A toy quadcopter's front camera is tilted by hand and has to stay where it is put. This part carries it on the body. Datum: tilt axis and the craft's middle plane, mm.
- The camera is 17.6 wide and closes round the axis from front and back, with a 3.5 bore at each side. It tilts by 60° and weighs under 2 g.
- Two O-rings, 2 x 1, at 8.1 either side of the middle, give the friction inside those bores.
- The body has a slot from 6.45 to 8.12 behind the axis, about 25 wide. Its floor is 6.0 below the axis and its cover 4.2 above.
- In front of the slot, the body's wall has two openings from 8.9 to 10.7 either side of the middle, with floors 3 below the axis.
- The camera's flat cable and its tilt stops need a way 12 wide through the middle, from the top down to 4.1 below the axis.
- It is seen from outside, in silver. Quantity: 200,000 a year.

The slot suggests a plate, and the two openings suggest arms. A 24 x 1.5 mm plate is cemented in the slot, and two arms 1.6 mm thick run forward from it, 18 mm apart, which leaves the camera 0.2 mm on each side, and 0.12 mm round the pins, where the bosses stand a little proud.

A 3.3 mm pin points inward from each arm. Its groove is 1.25 mm wide, with a 2 mm neck. In the 3.5 mm bore that leaves 0.75 mm for a 1 mm cord, so the ring is squeezed 25% and holds the camera by friction.

A notch 12.2 mm wide in the plate lets the flat cable and the stops through.

I mould it in ABS and part the mould through the pins' axis. Pins, grooves and outer bosses then come free without slides. Silver paint is sprayed on afterwards, with the plate masked, because the cement must grip bare ABS and not paint.

The part in OpenSCAD (millimetres):

```openscad
// Camera yoke, drawn in its place on the craft: the tilt axis runs along x at y = -40.65, z = 11.5. The camera looks to -y, and z is up.

$fn = 96;
eps = 0.01;

WALL = 1;         // of upper shell and nose
CASE_WALL = 1.2;  // of belly, arms, turret, camera and battery
DRAFT = 1;
RIB_DRAFT = 0.6;
PLAY = 0.1;
FAR = 70;  // beyond the craft
BELLY_Z = 4.3;
SHELF_Z = 15.7;
FLOOR_Z = BELLY_Z + CASE_WALL;
NOSE_SEAM_Y = -34.3;
FRONT_Y = NOSE_SEAM_Y - PLAY - WALL;  // front of the lower shell
PIVOT_Y = -40.65;
PIVOT_Z = 11.5;
TILT_RANGE = 60;
PIN_D = 3.3;
RING_BORE = 2;
RING_X = 8.1;
RING_GROOVE = 1.25;
// two tabs limit the tilt, and the flex passes between them
TAB_X = 4.6;
TAB_W = 2.2;
TAB_T = CASE_WALL;
TAB_R = 7.2;
CHIN_Z = SHELF_Z + PLAY / 2;
TAB_ANGLE = TILT_RANGE - asin((CHIN_Z - PIVOT_Z) / TAB_R);  // below the level when the camera looks ahead; at full tilt it meets the cover
TAB_Z = -TAB_R * sin(TAB_ANGLE);
TAB_STOP_Z = PIVOT_Z + TAB_Z - TAB_T;
YOKE_X = 9;
YOKE_ARM_T = 1.6;
YOKE_BOSS_D = 6;
YOKE_BOSS_L = 3;
YOKE_HALF = 12;
YOKE_Y = FRONT_Y + CASE_WALL + 0.12;
YOKE_T = 1.5;
YOKE_NOTCH = 2 * TAB_X + TAB_W + 0.8;

function lean(height, angle = DRAFT) = abs(height) * tan(angle);

// The rectangle at z0, drawn to z1 and narrowing by the draft.
module drafted(x0, x1, y0, y1, z0, z1, angle = DRAFT) {
    size = [x1 - x0, y1 - y0];
    shrink = 2 * lean(z1 - z0, angle);
    translate([(x0 + x1) / 2, (y0 + y1) / 2, z0])
        mirror([0, 0, z1 < z0 ? 1 : 0])
            linear_extrude(height = abs(z1 - z0), scale = [1 - shrink / size[0], 1 - shrink / size[1]])
                square(size, center = true);
}

// A rib or steel blade that has these sides at its tip z1 and thickens toward z0.
module rib(x0, x1, y0, y1, z0, z1, angle = RIB_DRAFT) {
    grow = lean(z1 - z0, angle);
    drafted(x0 - grow, x1 + grow, y0 - grow, y1 + grow, z0, z1, angle);
}

// The shapes and their mirror images on the right side.
module both() {
    children();
    mirror([1, 0, 0]) children();
}

// The space beside an arm, in front of the crossbar; it widens by the draft from the pivot to z1.
module arm_gap(x0, x1, z1) {
    height = abs(z1 - PIVOT_Z) + eps;
    translate([0, 0, PIVOT_Z])
        mirror([0, 0, z1 < PIVOT_Z ? 1 : 0])
            hull()
                for (x = [x0, x1], y = [PIVOT_Y - 1, YOKE_Y])
                    translate([x, y, 0])
                        cylinder(h = height, r1 = 0, r2 = lean(height));
}

module yoke_notch() {
    rib(-YOKE_NOTCH / 2, YOKE_NOTCH / 2, FRONT_Y, YOKE_Y + 2 * YOKE_T, SHELF_Z + eps, TAB_STOP_Z - 0.3);
}

module frame() {
    low = PIVOT_Z - YOKE_BOSS_D / 2;
    ends = [SHELF_Z, FLOOR_Z + 0.3];
    difference() {
        union()
            for (z = ends)
                drafted(-YOKE_HALF, YOKE_HALF, PIVOT_Y, YOKE_Y + YOKE_T, PIVOT_Z, z);
        for (z = ends) {
            arm_gap(-YOKE_X, YOKE_X, z);
            both() arm_gap(YOKE_X + YOKE_ARM_T, YOKE_HALF + 1, z);
        }
        // each arm rises to the cover and rests on the floor of its opening in the wall
        rotate([90, 0, 90])
            linear_extrude(height = 2 * FAR, center = true) {
                polygon([[PIVOT_Y, low + 0.6], [FRONT_Y - 1, low], [YOKE_Y + 0.15, low],
                         [YOKE_Y + 0.15, 0], [PIVOT_Y, 0]]);
                polygon([[PIVOT_Y, low + YOKE_BOSS_D - 0.6], [FRONT_Y - 1, SHELF_Z],
                         [FRONT_Y - 1, SHELF_Z + eps], [PIVOT_Y, SHELF_Z + eps]]);
            }
        yoke_notch();
    }
}

module trunnion() {
    r = YOKE_BOSS_D / 2;
    pin = PIN_D / 2;
    neck = RING_BORE / 2;
    end = YOKE_X + YOKE_BOSS_L;
    inner = RING_X - RING_GROOVE / 2;
    outer = RING_X + RING_GROOVE / 2;
    tip = inner - CASE_WALL;
    translate([0, PIVOT_Y, PIVOT_Z])
        rotate([0, 90, 0])
            rotate_extrude()
                polygon([[0, tip], [pin - 0.4, tip], [pin, tip + 0.4], [pin, inner], [neck, inner], [neck, outer], [pin, outer],
                         [pin, YOKE_X - 0.08], [r, YOKE_X - 0.02], [r, end - 0.6], [r - 0.5, end - 0.15], [0, end]]);
}

union() {
    frame();
    both() trunnion();
}
```
